Dust and spray must stay out of the sprayer's control box. Design the seal under its flat lid.

From the box's centre, the walls stand at x = ±310 and y = ±260. Lips of 28 mm are folded outward from them. Lip and lid reach x = ±338 and y = ±290; the lid's corners have a 25 mm radius. In the four corners the lips don't meet, so only the lid covers the seal there. M6 screws pass at x = ±327, y = -200, 0 and 200, and at x = ±150, y = ±278.9.

A filter fan holds about 0.003 bar inside. The lid is 3 mm sheet, so the seal must close under light pressure between screws up to 300 mm apart. Service staff open it now and then. We fit 50 a year.

Screws up to 300 mm apart can't press a hard seal evenly under 3 mm sheet, so the material must be soft. Soft closed-cell EPDM foam, 3 mm thick and squeezed to 2 mm, follows the lid and needs little force; open cells would let spray soak through. The 0.003 bar inside is far too low to push it out.

It is one closed frame, 676 x 580 mm outside with 25 mm corners, like the lid, and 620 x 520 mm inside. The band is cut in one piece, so it has no joints to leak. The band is 28 to 30 mm wide and covers the lips.

Ten 6.6 mm holes let the screws through, which then keep the frame in place. The screws come down through the lid, so until then four corner blocks hold the frame and line its holes up with those in the lips. Laser cutting makes frame and blocks straight from sheet, without a knife tool for 50 a year. The weak places are the corners, where the frame has no lip beneath it. At the walls' inner faces the lips' bends lie 3.8 mm below the lip tops, and foam that nothing presses reaches down only 1 mm, so a flat frame would leave a gap up to 2.8 mm high at each inner corner. A block of the same foam, 6 mm thick, is therefore glued under each corner, all over its top face. It fills the space between the lips' ends and reaches 1 + 6 = 7 mm below the lip tops, 3.2 mm lower than the gap.

The block measures 29 x 31 mm and the space 28 x 30 mm, so it is squeezed by 1 mm against each lip's end. Nothing presses it from outside, so it is also glued to both ends, with rubber adhesive that is still wet as the block is pushed in. The frame then stays on the box when the lid is lifted, and a worn one has to be peeled off.

CAD program (CadQuery, mm):

```python
"""Box gasket."""

import cadquery as cq

SKIN = 1.9
CLEAR = {4: 4.5, 5: 5.5, 6: 6.6, 8: 9, 10: 11, 12: 13.5, 14: 15.5, 16: 17.5, 20: 22}  # clearance holes
GASKET_T = 3
BOX_W = 620
BOX_L = 520
BOX_LIP = 28
CORNER_T, CORNER_SQUEEZE = 6, 1  # foam blocks between the lips' ends, and how far they are oversize against each
SIDES = (1, -1)

LID_HOLES = [(s * (BOX_W / 2 + 17), y) for s in SIDES for y in (-200, 0, 200)]
END_HOLES = (-150, 150)
BOX_SCREWS = LID_HOLES + [(x, s * (BOX_L / 2 + SKIN + 17)) for s in SIDES for x in END_HOLES]

opening = cq.Workplane("XY").rect(BOX_W, BOX_L).extrude(GASKET_T).edges("|Z").fillet(5)

# the corner blocks, glued under the frame, are what these two leave
under = cq.Workplane("XY", origin=(0, 0, -CORNER_T))
across = under.rect(BOX_W - 2 * CORNER_SQUEEZE, 2 * BOX_L).extrude(CORNER_T)
along = under.rect(2 * BOX_W, BOX_L - 2 * CORNER_SQUEEZE).extrude(CORNER_T)

screws = cq.Workplane("XY").pushPoints(BOX_SCREWS).circle(CLEAR[6] / 2).extrude(GASKET_T)

gasket = (
    under.rect(BOX_W + 2 * BOX_LIP, BOX_L + 2 * (BOX_LIP + SKIN))
    .extrude(CORNER_T + GASKET_T)
    .edges("|Z")
    .fillet(25)
    .cut(across)
    .cut(along)
    .cut(opening)
    .cut(screws)
)

result = gasket
```
